At the end of a drone's arm, a suction cup grips the door and takes the arm's push. We need the post between arm and cup, two a year. It stands on a flat nylon face 15 mm wide, which is the datum. An M4 screw comes up through that face on the post's axis and reaches 10 mm past it. The cup's rim must stand 60.5 mm above the face. The cup is 21 mm high from its seat to its rim and has an M6 × 1 stud, 12 mm long.

A small valve with an M5 stud, 4 mm long, and a 10 mm body screws into the side that faces back along the arm, and switches 60 kPa of vacuum to the cup. The door pushes sideways on the rim with up to 28 N.

The seat has to be 60.5 − 21 = 39.5 mm up, which fixes the height. I turn the post from 15 mm square acetal bar: light, airtight and easily tapped. The lower 27 mm stay square, which gives the valve a flat to seal on and fills the arm's face. The rest is 14 mm round.

The push tips the post with 28 × 60.5 = 1.7 N m. Over half the foot's width, 7.5 mm, that pulls the screw with about 226 N, so the M4 thread is 11.5 mm deep and uses all 10 mm of screw.

The valve's port sits at 20.5 mm, between the two threads. The M6 thread ends at 26 mm, and a 5 mm bore goes on down to the port, its point ending at 17 mm. The screw's hole ends at 14.5 mm, so 2.5 mm of solid acetal keeps the vacuum from leaking out along the screw.

The model, in CadQuery:

```python
"""Mast stem."""

import math
import cadquery as cq

PORT = 5
PORT_DRILL = 4.2
CUP_THREAD = 6
LIP_Z = 95
CUP = (50, 16, 7, 3, 4.4, 8)  # lip, height, neck, wall, hollow, pads
CUP_HEX_H = 5
MAST_PRESS = 2  # this cup stands 2 mm proud of the drone's other cups, and the arm's spring presses it on with 1 N
STEM, STEM_D, STEM_BORE, STEM_TAP, STEM_FOOT, STEM_PORT, STEM_SCREW = 15, 14, 5, 13.5, 27, 20.5, 11.5
STEM_TOP = LIP_Z - CUP[1] - CUP_HEX_H
MAST_Z = 29
SOCKET = 15
ROOT_Z = MAST_Z - SOCKET / 2


def drilled(thread, tap, d, depth):
    """A blind threaded hole down from z = 0, with the drill's point."""
    point = d / 2 / math.tan(math.radians(59))
    return (
        cq.Workplane("XZ")
        .polyline([
            (0, 0),
            (thread / 2, 0),
            (thread / 2, -tap),
            (d / 2, -tap),
            (d / 2, -depth),
            (0, -depth - point),
        ])
        .close()
        .revolve(360, (0, 0), (0, 1))
    )


def stem(low, foot, port, top):
    """Square at the foot, where the valve screws in; round and hollow up to the cup."""
    body = (
        cq.Workplane("XY", origin=(0, 0, low))
        .rect(STEM, STEM)
        .extrude(foot - low)
        .faces(">Z")
        .workplane()
        .circle(STEM_D / 2)
        .extrude(top - foot)
        .faces(">Z")
        .edges()
        .chamfer(0.5)
    )
    bore = drilled(CUP_THREAD, STEM_TAP, STEM_BORE, top - port + 2).translate((0, 0, top))
    side = (
        drilled(PORT, STEM / 2 - 2, PORT_DRILL, STEM / 2)
        .rotate((0, 0, 0), (0, 1, 0), -90)
        .translate((-STEM / 2, 0, port))
    )
    screw = drilled(4, STEM_SCREW, 3.3, STEM_SCREW + 2).rotate((0, 0, 0), (1, 0, 0), 180)
    return body.cut(bore).cut(side).cut(screw)


MAST_STEM = (0, STEM_FOOT, STEM_PORT, STEM_TOP + MAST_PRESS - ROOT_Z - SOCKET)

result = stem(*MAST_STEM)
```
